The front wheel of a pool robot rides in downward-open seats. Something has to close them from below, so that the wheel stays in when the robot is lifted. Datum: pool floor z 0, centre line x 0, nose toward −y; mm.

- Axle: 5.4 across, 50 long, centre y −151, z 24. Its right end swings up to 7° aft about x −22.
- Wheel: 48 by 17, in the middle of the axle; it must stay free.
- Recess in the tub: x ±36 and back to y −108 at its mouth, roof at z 29.5, open at the nose. Its walls have 1° of draft, so each stands 0.3 mm further in at the roof.
- Seats: two forks, 3 thick, hang from that roof at x ±22, with a stop beyond each end of the axle, out to x ±27.6. All lie between y −157 and −134 and reach down to z 22; the part must clear them.
- The tub's underside is at z 15 with a 7 mm edge radius. Its nose is at y −160 there and −166 at z 29. The part should continue that surface.
- Two bosses face down at x ±26, y −122, z 17.2, with 2.3 pilots for 2.9 screws.
- Load: the hanging wheel and axle, under 1 N, and knocks.
- Chlorinated water, sun. 30,000 a year.

This is a thin tray that fills the recess and carries on the tub's curve at the nose. It is moulded in ASA, which stands the sun and gives the curved skin in one shot.

The wall is 2.2 mm, which brings the underside to z 15 when the tray sits on bosses at z 17.2. Two 3.3 mm holes clear the screws. The sides clear the recess by 0.3 mm at the top and 0.8 mm at the bottom.

An arch about 33 mm wide, open at the nose, lets the wheel through. With the axle at 7° the wheel still has more than 3 mm behind it. The axle crosses the arch's side walls in two open slots. Their floors lie 0.3 mm below the axle, so it runs in the tub's seats and touches the tray only when the robot is lifted. The right slot is about 12 mm long and the left about 7.5 mm, because the axle swings about its left end.

The model, in CadQuery:

```python
"""Axle plate."""

import math
import cadquery as cq

DRAFT = 1
SIDES = (1, -1)
CLEAR_D = 3.3
FLOOR_Z = 15
PLAN = [(0, -172), (30, -168), (58, -157), (82, -140), (101, -117), (112, -91), (118, -62), (121, -30), (122, 0), (121.5, 32), (119, 62), (115, 83), (108, 100), (91, 113), (62, 123), (31, 128), (0, 129)]
TUB_ROWS = [(FLOOR_Z, 12.5), (29, 6.4), (43, 2.9), (57, 0.9), (71, -0.2)]  # height, inset
TUB_EDGE_R = 7
AXLE_Z = 24
FRONT_Y = -151
ARCH_HALF = 16
ARCH_Y = -121
PLATE_HALF, PLATE_Y, PLATE_Z = 36, -108, 29.5
FRONT_AXLE_D = 5.4
SEAT_X = 22
SEAT_PLAY = 0.3
SKEW = 7
PLATE_SCREWS = [(26, -122), (-26, -122)]
STRIP_T = 2.2


def slope(angle):
    return math.tan(math.radians(angle))


def symmetric(half):
    """The whole outline from its right half, anticlockwise."""
    return [*half, *[(-p[0], *p[1:]) for p in reversed(half) if p[0]]]


def drafted(x0, x1, y0, y1, root, tip, grow=0, draft=DRAFT):
    """A block that has the oblong, moved outward by grow, at height root and narrows toward tip."""
    base = cq.Plane(origin=((x0 + x1) / 2, (y0 + y1) / 2, root), xDir=(1, 0, 0), normal=(0, 0, tip - root))
    return (
        cq.Workplane(base)
        .rect(x1 - x0 + 2 * grow, y1 - y0 + 2 * grow)
        .extrude(abs(tip - root), taper=draft)
    )


def plan(inset, z):
    """The tub's outline at height z, set in from PLAN."""
    points = [cq.Vector(x, y, z) for x, y in symmetric(PLAN)]
    ways = [(points[(k + 1) % len(points)] - p).normalized() + (p - points[k - 1]).normalized() for k, p in enumerate(points)]
    steps = [(b - a).Length for a, b in zip(points, points[1:] + points[:1])]
    moved = [p + cq.Vector(-w.y, w.x, 0).normalized() * inset for p, w in zip(points, ways)]
    tail = len(PLAN) - 1
    steps = steps[tail:] + steps[:tail]
    edge = cq.Edge.makeSpline(
        moved[tail:] + moved[:tail],
        periodic=True,
        parameters=[sum(steps[:k]) for k in range(len(steps) + 1)],
    )
    return cq.Wire.assembleEdges([edge])


def flank(rows, wall):
    """The side wall through rows of (height, inset), or the room within it."""
    near = [(rows[max(k - 1, 0)], rows[min(k + 1, len(rows) - 1)]) for k in range(len(rows))]
    return cq.Solid.makeLoft([plan(inset + wall * math.hypot(1, (b[1] - a[1]) / (b[0] - a[0])), z) for (z, inset), (a, b) in zip(rows, near)])


def tub_hull(wall=0):
    """The plain bowl of the tub, or with wall the room inside it."""
    hull = cq.Workplane(obj=flank([*TUB_ROWS, (85, -0.9)] if wall else TUB_ROWS, wall))
    if wall:
        hull = hull.cut(cq.Workplane("XY").box(400, 400, FLOOR_Z + wall, centered=(True, True, False)))
    return hull.edges("<Z").fillet(TUB_EDGE_R - wall)


def axle_room(x, play):
    """Fore and aft ends of the front axle's sweep at x; it swings about its left seat."""
    return FRONT_Y - FRONT_AXLE_D / 2 - play, FRONT_Y + FRONT_AXLE_D / 2 / math.cos(math.radians(SKEW)) + max(x + SEAT_X, 0) * slope(SKEW) + play


def plate_arch(wall):
    return drafted(-ARCH_HALF - 0.7, ARCH_HALF + 0.7, -200, ARCH_Y + 0.7, FLOOR_Z - 2, PLATE_Z + 5, wall, 2.5)


def plate_body(wall=0):
    """The axle plate as one solid, or with wall the room inside it."""
    top = PLATE_Z - 0.3 + wall
    return (
        tub_hull(wall)
        .intersect(drafted(-PLATE_HALF, PLATE_HALF, -190, PLATE_Y, top, FLOOR_Z - 1, -0.6 - wall))
        .cut(plate_arch(wall))
    )


plate = plate_body().cut(plate_body(STRIP_T))
for side in SIDES:  # slots that keep the axle in when the robot is lifted
    x = side * (ARCH_HALF + 1.5)
    plate = plate.cut(drafted(x - 3, x + 3, *axle_room(x + 2, 0.7), PLATE_Z, AXLE_Z - FRONT_AXLE_D / 2 - SEAT_PLAY, 0, 0.6))

screw_holes = (
    cq.Workplane("XY", origin=(0, 0, FLOOR_Z))
    .pushPoints(PLATE_SCREWS)
    .circle(CLEAR_D / 2)
    .extrude(STRIP_T)
)

result = plate.cut(screw_holes)
```
